The rear frame of a hand roller bender joins two guide rods to two handles. Datum: x from the centreline, y back from the front face, z up from the lower rods.

- Lower rods: x ±61, z 0, fixed from the front. Tails 14.53 js6, 26 long, tapped M6 × 13. Side load 1.5 kN each. Each rod reaches 403 mm forward, and the sheet presses down on its rollers with 230 N, 380 mm ahead of the front face.
- Handle tubes: x ±61, z 30.75, fitted from behind. Seat 19.04 js7; 20.64 shoulder stops at y 14.5.
- Grips, 30 across, start at y 15.5 round the tubes; each is lifted with 50 N.
- An M6 locking stud enters each tube from its outer side at y 7.5, through an M8 × 1 insert 6 long. The knob's underside is 21.5 from the tube's axis.
- A turning rod in each tube needs marks for gaps of 0.3 to 1.2 mm, at asin((0.75 − gap)/0.45) from the top toward +x.
- Must stand on a bench, z −20.
- Outdoors; 1,500 a year.

Two pairs of true bores have to be joined by a light frame that also stands on a bench. I cast it in A356 in a gravity die, then bore, tap and powder coat it, with the bores, spot faces and threads masked.

The body is 15 mm thick and parts round the middle of its edge, with 2 degrees of draft each way. A bar from z 6 to 25 joins two cheeks of 16.5 mm radius, which stay clear of the knobs. Feet 14 mm wide reach down to z −20.

The rod tails need more depth than 15 mm, so 25 mm bosses run back to y 31. Each holds a 14.5 H7 socket 26 mm deep and a 5 mm floor, through which a countersunk M6 screw draws the rod home. Over 26 × 14.5 mm, 1.5 kN averages only 4 MPa. The sheet also tilts the rod in its socket: 230 N × 393 mm to the socket's middle is 90 N·m, and 6 × 90,000 / (14.5 × 26²) adds 55 MPa at the socket's ends. The 59 MPa there is still under the 80 MPa or so at which A356 yields as cast. The bosses pass under the grips with 3 mm to spare.

The tube bores are 19 H7, with a shallow spot face that gives each shoulder a flat seat. Ten engraved ticks round each bore grow longer with the gap.

The model, in build123d:

```python
"""Yoke."""

import math
from build123d import *

HEADS = (-61, 61)
TIP_BEARING = (10, 16.4, 30, 9)  # 6200-2Z: bore, inner ring, outside, width
TIP_D, TIP_W = TIP_BEARING[2:]
GAP_MIN = 0.3
GAP_MAX = 1.2
ECCENTRIC = (GAP_MAX - GAP_MIN) / 2
RISE = TIP_D + GAP_MIN + ECCENTRIC  # lower rod to upper rod
DRAFT = 2  # degrees, each way from the parting line
CHAMFER = 0.5
BOSS_R = 20
FLOOR_R = 1.5
YOKE_T = 15
CHEEK_R, FOOT_W, FOOT_H = 16.5, 14, 19
BAR_Z = (6, 25)
YOKE_BLEND_R, FOOT_R, YOKE_EDGE_R = 9, 5, 3
SOCKET_D, SOCKET_L = 14.5, 26  # H7: the lower rod is pressed in
SOCKET_BOSS_D, SOCKET_BOSS_Y = 25, 31  # round the socket, behind the foot
END_HOLE = 6.6
END_HEAD = 13.44
TUBE_SEAT, SPOT_D, SPOT_H = 19, 22, 0.5  # H7 for the handle tube, and a spot face for its shoulder
DIAL_R, DIAL_GROWTH, DIAL_DEPTH = 10, 2.5, 0.3  # a tick for each 0.1 of gap, longer as the gap grows
DIAL_GAPS = [tenth / 10 for tenth in range(round(10 * GAP_MIN), round(10 * GAP_MAX) + 1)]
INSERT_D = 8
UP = (Align.CENTER, Align.CENTER, Align.MIN)


def across(y, way=-1):
    """The plane square to the rods at y, facing the tips (-1) or the grips (1)."""
    return Plane((0, y, 0), (-way, 0, 0), (0, way, 0))


def lean(gap):
    """Degrees from the top toward +x at which an upper rod's index line stands for this gap."""
    return math.degrees(math.asin(round((GAP_MIN + ECCENTRIC - gap) / ECCENTRIC, 6)))


def scribed(length, depth):
    """What the engraver's point takes out of the plane z = 0, from the origin along +x."""
    with BuildPart() as groove:
        with BuildSketch(Plane.YZ):
            RegularPolygon(depth, 4)
        extrude(amount=length)
    return groove.part


def drafted(sketch, start, end, edge_r=0):
    """A front view drawn from y = start to y = end with the die's draft, its far edges rounded."""
    bodies = []
    for face in sketch.faces():
        with BuildPart() as body:
            extrude(face, abs(end - start))
            draft(body.faces() - body.faces().filter_by(Plane.XY), Plane.XY, DRAFT)
            if edge_r:
                fillet(body.edges().group_by(Axis.Z)[-1], edge_r)
        bodies.append(across(start, math.copysign(1, end - start)) * body.part)
    return bodies


def yoke_outline():
    x = HEADS[1]
    with BuildSketch() as outline:
        Polygon((0, BAR_Z[0]), (x - CHEEK_R, BAR_Z[0]), (x - CHEEK_R, FOOT_H - BOSS_R), (x - FOOT_W / 2, -BOSS_R), (x + FOOT_W / 2, -BOSS_R),
                (x + CHEEK_R, FOOT_H - BOSS_R), (x + CHEEK_R, RISE), (x, RISE), (x, BAR_Z[1]), (0, BAR_Z[1]), align=None)
        with Locations((x, RISE)):
            Circle(CHEEK_R)
        mirror(about=Plane.YZ)
        fillet([v for v in outline.vertices() if round(v.Y, 2) == BAR_Z[1]], YOKE_BLEND_R)
        fillet([v for v in outline.vertices() if round(v.Y, 2) <= BAR_Z[0]], FOOT_R)
    return outline.sketch


def yoke_casting():
    """The yoke before it is drilled; the die parts round the middle of its edge."""
    with BuildPart() as casting:
        for face in (0, YOKE_T):
            add(drafted(yoke_outline(), YOKE_T / 2, face, YOKE_EDGE_R))
        with BuildSketch(mode=Mode.PRIVATE) as bosses:
            with Locations([(x, 0) for x in HEADS]):
                Circle(SOCKET_BOSS_D / 2)
        add(drafted(bosses.sketch, YOKE_T / 2, SOCKET_BOSS_Y, YOKE_EDGE_R))
        fillet(casting.edges(Select.NEW), FLOOR_R)
    return casting.part


upper, lower = [(x, RISE) for x in HEADS], [(x, 0) for x in HEADS]
with BuildPart() as yoke:
    add(yoke_casting())
    with Locations(across(0)), Locations(lower):
        CounterSinkHole(SOCKET_D / 2, SOCKET_D / 2 + CHAMFER, SOCKET_L, 90)
    with Locations(across(SOCKET_BOSS_Y, 1)), Locations(lower):
        CounterSinkHole(END_HOLE / 2, END_HEAD / 2, SOCKET_BOSS_Y, 90)
    with Locations(across(YOKE_T, 1)), Locations(upper):
        CounterBoreHole(TUBE_SEAT / 2, SPOT_D / 2, SPOT_H, YOKE_T + 1)
    with Locations([Location((x, YOKE_T / 2, RISE), (0, math.copysign(90, x), 0)) for x in HEADS]):
        Cylinder(INSERT_D / 2, CHEEK_R + 1, align=UP, mode=Mode.SUBTRACT)
    add([across(0) * Pos(at) * Rot(Z=90 - lean(gap)) * Pos(X=DIAL_R) * scribed(DIAL_GROWTH * gap, DIAL_DEPTH) for at in upper for gap in DIAL_GAPS],
        mode=Mode.SUBTRACT)

result = yoke.part
```
